At the front of each push rod is a steel ball, 12.66 mm across, held in a steel eye. You are designing the front half of its socket, which takes the rod's push.

From the ball's centre, forward: the eye's front face is at 4.5 mm. From there an M18 × 1 thread runs back to -2.1 mm. The rear half of the socket is in place behind, with its face at -1.3 mm. The eye is 25 mm across. A 3 mm rubber pad presses on your thread from the side at 1 mm, to keep it from working loose.

The ball ends in a flat at 4.8 mm, 8.3 mm across, and it swings up to 32°. Push is 220 N at most, with slow movement. The joint is greased by hand while assembled. Dry, indoors. Ten a year.

Steel sliding slowly under grease suits a brass seat, so I turn it from C360.

The inside is a 12.7 mm hemisphere, which gives the ball 0.04 mm of play. The ball's flat and the key hole take some area away. At full swing the two partly overlap, so at least 126 - 45 - 31 = 50 mm² still faces the push, and 220 N gives at most 4.4 MPa, low for greased brass.

Outside, the M18 × 1 thread runs from -1 to 2.9 mm, so the pad presses on thread. The rear end stops 0.3 mm short of the socket's other half, which lets a 24 mm flange draw tight on the eye. The flange, not the thread's friction, then sets the seat's place. A relief behind it lets the thread finish cleanly.

A 6 mm hexagon is broached through the middle. It takes the key for about 5 N·m, roughly 1.4 kN of clamp, and grease goes in the same way.

The part in CadQuery (millimetres):

```python
"""Ball seat. The front half of the socket. Its M18 x 1 thread takes the rod's push, and a hex key draws its flange tight on the eye with 5 N m; grease goes in through the key hole.
A screw in the eye's side squeezes the rubber pad onto the thread. Its head lands on the eye, so only the pad's 70 N reach the thread and keep it from working loose."""

import math
import cadquery as cq

SOCKET_D = 12.7
EYE_T = 9
SEAT_FLANGE_D = 24
SEAT_FLANGE_T = 4
SEAT_THREAD_D = 18
SEAT_PITCH = 1
SEAT_RELIEF = 1.6
SEAT_BACK = -1
SEAT_KEY = 6


def on_sphere(d, x):
    return x, math.sqrt(d * d / 4 - x * x)


SEAT_FACE, SEAT_SHOULDER = EYE_T / 2 + SEAT_FLANGE_T, EYE_T / 2
SEAT_THREAD_END, SEAT_RELIEF_D = SEAT_SHOULDER - SEAT_RELIEF, SEAT_THREAD_D - 1.5 * SEAT_PITCH
SEAT_OUTSIDE = [
    (SEAT_BACK, SEAT_THREAD_D / 2 - 0.6), (SEAT_BACK + 0.6, SEAT_THREAD_D / 2), (SEAT_THREAD_END, SEAT_THREAD_D / 2), (SEAT_THREAD_END, SEAT_RELIEF_D / 2), (SEAT_SHOULDER, SEAT_RELIEF_D / 2),
    (SEAT_SHOULDER, SEAT_FLANGE_D / 2), (SEAT_FACE - 0.8, SEAT_FLANGE_D / 2), (SEAT_FACE, SEAT_FLANGE_D / 2 - 0.8),
]

key = cq.Workplane("YZ").workplane(offset=SEAT_FACE).polygon(6, SEAT_KEY / math.cos(math.pi / 6)).extrude(-SEAT_FACE)

seat = (
    cq.Workplane("XY")
    .moveTo(SEAT_BACK, SOCKET_D / 2 + 0.3)
    .polyline([*SEAT_OUTSIDE, (SEAT_FACE, 0), (SOCKET_D / 2, 0)], includeCurrent=True)
    .threePointArc(on_sphere(SOCKET_D, SOCKET_D / 4), (0, SOCKET_D / 2))
    .lineTo(SEAT_BACK + 0.3, SOCKET_D / 2)
    .close()
    .revolve(360, (0, 0, 0), (1, 0, 0))
    .cut(key)
)

result = seat
```
